Lab staff lift the plate holders off our pipettor's deck to wipe it, then set them back by hand without looking closely. Each holder is located by two of these pins, 74 mm apart.

The holder lies flat on the deck. Its underside has round holes, 5.1 mm in diameter and 6.5 mm deep. The deck is powder-coated cast aluminium with a 5 mm top and M3 threads at the pin positions. Two of every four threads go right through, and nobody can reach the underside once the deck is on.

The pins carry no weight. The worst side load comes when the tower drives sideways with its tips still in a plate: 47 N, which may fall on one pin. Spills and 70% ethanol reach them daily. We need 1,200 a year.

The pin has to guide a holder on by hand, take 47 N sideways and go in from above. It is turned from 303 stainless, which stands ethanol, and blackened.

The locating part is 4.9 mm in diameter, 0.2 mm under the holder's hole. It stands 6 mm high, so the holder rests on the deck and not on the pin. The top 1.5 mm tapers to 2.4 mm and finds the hole when the holder is up to 1.3 mm off.

Below is an M3 thread that ends 5 mm down, level with the underside of the deck's top. A 2.3 mm relief above the thread lets the shoulder seat flat. Even without help from the shoulder, 47 N halfway up the straight part gives 47 x 3.25 / 1.19 = about 130 MPa there.

A 1 mm slot in the top takes a screwdriver. The thread is set in sealant, because two of the holes are open below.

CAD program (OpenSCAD, mm):

```openscad
// Deck pin.

$fn = 96;

DRIVER_SLOT = 1.2;
eps = 0.01;

M3_END = [[1.15, 0], [1.15, -1], [1.5, -1], [1.5, -4.6], [1.1, -5], [0, -5]];
PIN = concat([[0, 6], [1.2, 6], [2.45, 4.5], [2.45, 0]], M3_END);

top = max([for (p = PIN) p[1]]);

module block(x0, x1, y0, y1, z0, z1) {
    translate([x0, y0, z0])
        cube([x1 - x0, y1 - y0, z1 - z0]);
}

module turned(profile) {
    rotate_extrude()
        polygon(profile);
}

difference() {
    turned(PIN);
    block(-6, 6, -0.5, 0.5, top - DRIVER_SLOT, top + eps);
}
```
